- Closes one end of the spool bore in a grinding machine's valve block, and stops the reversing spool at the end of its stroke.
- Datum: the block's end face, distances inward. The bore has a G1/2 thread 16 mm deep and continues at 16 mm in diameter.
- With the spool in the middle, its end is 63 mm in. It must stop after moving 7 mm toward the plug.
- Two 4 mm ports enter the bore 37 and 53 mm in. Pilot oil must pass freely between them and the spool's end.
- Pressure 15 bar: the spool arrives with up to 1.5 x 201 = 302 N, at every reversal of the table.
- Outside, the next housing stands 17 mm from the block's face.
- Hydraulic oil inside, a sheet cover outside. One at each end of the bore: 240 a year.

Plug and stop are one piece here, so no second part has to be held inside the bore.

The nose reaches 63 - 7 = 56 mm into the block, and the spool's end meets it there. It is 10 mm in diameter in the 16 mm bore. The gap around it has π/4 x (16² - 10²) = 122 mm², nearly ten times a 4 mm port, so oil from both ports reaches the spool without being throttled. A nose that filled the bore would cover them. The spool's 302 N loads it with only 302 / 78.5 = 3.8 MPa.

The G1/2 thread is 10 mm long. An 18 mm relief behind it lets the hexagon's face seat on the block, which also fixes the depth of the nose. The thread is parallel, and bare metal faces weep at 15 bar, so an anaerobic thread sealant for hydraulics seals the plug. Both threads are degreased, and the plug's is coated before it is screwed in, all but the first turn at the nose end, which stays bare: sealant pushed ahead into the bore could jam the spool. The sealant must cure before the oil is let in. A sealing ring under the head would instead draw the nose back by its own thickness and lengthen the spool's stroke.

The head is 9 mm high and fits the 17 mm beside the next housing. Turning from 27 mm hexagon bar of free-cutting steel leaves the spanner flats ready made.

The model, in FreeCAD:

```python
"""Spool plug. z = 0 is the block's end face and z points out of the block, so depths are negative."""

from math import cos, radians, sin
import FreeCAD as App
import Part
from FreeCAD import Vector


def polar(r, angle):
    return r * cos(radians(angle)), r * sin(radians(angle))


def circle(d, count):
    return [polar(d / 2, 360 * k / count) for k in range(count)]


G12 = 20.96
VALVE_BLOCK = (250, 280)
SPOOL_L = 124
SPOOL_STROKE = 7


def prism(points, ends):
    start, end = ends
    corners = [Vector(x, y, start) for x, y in points]
    face = Part.Face(Part.makePolygon(corners + corners[:1]))
    return face.extrude(Vector(0, 0, end - start))


def hexagon(flats, ends):
    return prism(circle(flats / cos(radians(30)), 6), ends)


def turned(profile):
    """A closed profile of (diameter, z), revolved about z."""
    corners = [Vector(d / 2, 0, z) for d, z in profile]
    face = Part.Face(Part.makePolygon(corners + corners[:1]))
    return face.revolve(Vector(0, 0, 0), Vector(0, 0, 1), 360)


def stepped(start, *steps, edge=0.5):
    """A shaft along z: each step is a diameter and where it ends. Both ends are chamfered."""
    starts = [start] + [z for _, z in steps]
    profile = [(d, z) for (d, end), begin in zip(steps, starts) for z in (begin, end)]
    (first, _), (last, end) = profile[0], profile[-1]
    return turned([(0, start), (first - 2 * edge, start), (first, start + edge), *profile[1:-1], (last, end - edge), (last - 2 * edge, end), (0, end)])


# The G1/2 thread is coated with sealant when fitted, all but the first turn at the nose end
part = stepped((SPOOL_L - VALVE_BLOCK[0]) / 2 + SPOOL_STROKE, (10, -13), (G12, -3), (18, 0))
part = part.fuse(hexagon(27, (0, 9))).removeSplitter()

result = part
Part.show(result)
```
